A bayonet connector stays tight because springs pull its sleeve back against the jack's studs. Two identical springs act in series, with a flat washer between them.

- Each sits in a gap of 0.8 mm between flat faces, round an 8.3 mm barrel and inside a 12.0 mm chamber
- Force at that gap: about 10 N
- Locking closes each gap by up to 0.37 mm; the spring must not be solid before then
- Target rate: about 50 N/mm each
- A hard pull of 445 N presses it flat; it must recover
- 500 matings, -55 to +85 °C, damp air
- 1,000,000 a year, two per connector

With under a millimetre of height, a ring bowed in one direction fits where a coil would not. It is blanked from spring steel strip, bowed, hardened and tempered to 50 HRC, then nickel plated and baked.

At 0.35 mm thick it keeps 0.45 mm of bow in the 0.8 gap, more than the 0.37 needed. It is formed to a free bow of 0.65, so fitting it takes up 0.2 mm; at an estimated 50 N/mm that is the 10 N asked, to be tested.

The free bow has a radius of 27.5 mm. Pressed flat, the strain is 0.35 / (2 × 27.5) = 0.64 %, or about 1,310 MPa, under a yield of about 1,550.

The ring is 11.9 mm outside and 8.5 inside. Flattening lengthens it by about 0.05 mm, which the chamber still clears.

The part in CadQuery (millimetres):

```python
"""Wave spring. Bowed spring washer, as fitted."""

import cadquery as cq

SPRING_D = 11.9
SPRING_T = 0.35
RISE = 0.45
WASHER_BORE = 8.5
BOW_R = (SPRING_D ** 2 / 4 + RISE ** 2) / (2 * RISE)
SPRING_H = RISE + SPRING_T


def tube(outer, bore, length):
    return cq.Workplane("XY").circle(outer / 2).circle(bore / 2).extrude(length)


rim = tube(SPRING_D, WASHER_BORE, 2 * SPRING_H)
spring = (
    cq.Workplane("XZ")
    .center(0, BOW_R)
    .circle(BOW_R)
    .circle(BOW_R - SPRING_T)
    .extrude(SPRING_D, both=True)
    .intersect(rim)
)

result = spring
```
